Rotor vibration blurs a drone's gas measurements, so its payload rail hangs on four soft mounts. This is one of them.

- Rail: 2 mm sheet with an 8 mm hole, midway up the mount.
- Post through the middle: 5 mm stem, 8 mm long.
- Above and below, faces 9 mm across close the stem's ends, 8 mm apart.
- Metal may not touch metal, whichever way the rail is pushed.
- Load: 9 N steady, 45 N in a hard landing, mostly downward.
- It is fitted to the rail by hand, before the post goes in.
- From frost to 40 °C, sun and light rain. 2,000 a year.

Softness has to stay much the same from frost to summer, and silicone changes less with temperature than most rubbers. It also stands sun.

The shape is a spool. A waist 8 mm across fills the rail's hole, and with a 5 mm bore it keeps 1.5 mm of rubber between rail and post for sideways pushes. A flange 3 mm thick lies above the rail and another below, which with the 2 mm sheet fills the 8 mm between the end faces. So the rail is cushioned both ways.

The flanges are 10.8 mm across. That is wide enough to stay put on an 8 mm hole, and without the post inside one of them can be folded and pushed through. Their outer edges are rounded by 0.8 mm to help that. The mould parts along the axis, round a pin, since the waist would lock in a tool that opened endways. The stiffness is to be tested.

The part in CadQuery (millimetres):

```python
"""Damper."""

import cadquery as cq

RAIL_T = 2
DAMPER_D = 10.8
DAMPER_HOLE = 8
DAMPER_FLANGE = 3
POST_STEM = 5
DAMPER_H = RAIL_T + 2 * DAMPER_FLANGE

low, high = DAMPER_FLANGE, DAMPER_FLANGE + RAIL_T

damper = (
    cq.Workplane("XZ")
    .polyline([
        (POST_STEM / 2, 0),
        (DAMPER_D / 2, 0),
        (DAMPER_D / 2, low),
        (DAMPER_HOLE / 2, low),
        (DAMPER_HOLE / 2, high),
        (DAMPER_D / 2, high),
        (DAMPER_D / 2, DAMPER_H),
        (POST_STEM / 2, DAMPER_H),
    ])
    .close()
    .revolve(360, (0, 0, 0), (0, 1, 0))
    .edges("%CIRCLE")
    .edges(cq.selectors.RadiusNthSelector(-1))
    .fillet(0.8)
)

result = damper
```
